The motor of a nail machine sits on a tilting base: two steel arms, joined by the piece to be designed. Datum: top of the arms, under the shoulder of the motor's shaft; y runs along that shaft toward the motor, x across it.

- Motor: IEC 112M, 47 kg, feet 226 mm wide. M10 bolts at x ±95, y 70 and 210, put in from above.
- Arms: 15.9 mm wide, along x, centred at y 109 and 190. They must stay parallel and carry the motor as one frame.
- Torque: 36 N m running, 83 N m when starting. The belts then pull the motor upward with about 2 × 83 / 0.09 = 1,850 N, at y −46.
- Room: the base tilts between 6° and 24° inside a cast housing, which leaves x −142 to +138 free.
- Quantity: 120 a year.

A flat plate does this job: it ties the arms together and gives the motor's feet a seat. It is plasma-cut from S235, which welds readily to the arms, and its four holes are drilled and tapped in a jig.

The thickness of 12.7 mm comes from the threads. M10 bolts get 1.27 times their diameter in the plate, so nobody has to hold nuts underneath. The load is modest: at starting the belts put 1,850 × 256 / 140 = 3.4 kN on the front pair of bolts.

The plate measures 274 × 195 mm. Across the shaft it reaches 24 mm beyond the feet on each side and still clears the housing as it tilts. Each arm can be welded along all 274 mm. The bolt holes lie outside the two arms, so bolt ends that come through don't meet them.

CAD program (FreeCAD, mm):

```python
"""Motor plate. IEC 112M base; the origin lies under the motor shaft's shoulder."""

import FreeCAD as App
import Part
from FreeCAD import Vector

MOTOR_PLATE_T = 12.7
MOTOR_HOLES = [(x, y) for x in (-95, 95) for y in (70, 210)]  # IEC 112M feet

plate = Part.makeBox(2 * 137, 250 - 55, MOTOR_PLATE_T, Vector(-137, 55, 0))
corners = [e for e in plate.Edges if abs(e.CenterOfMass.z - MOTOR_PLATE_T / 2) < 1e-6]
plate = plate.makeFillet(3, corners)

bores = [Part.makeCylinder(10 / 2, MOTOR_PLATE_T, Vector(x, y, 0)) for x, y in MOTOR_HOLES]
plate = plate.cut(bores)

result = plate
Part.show(result)
```
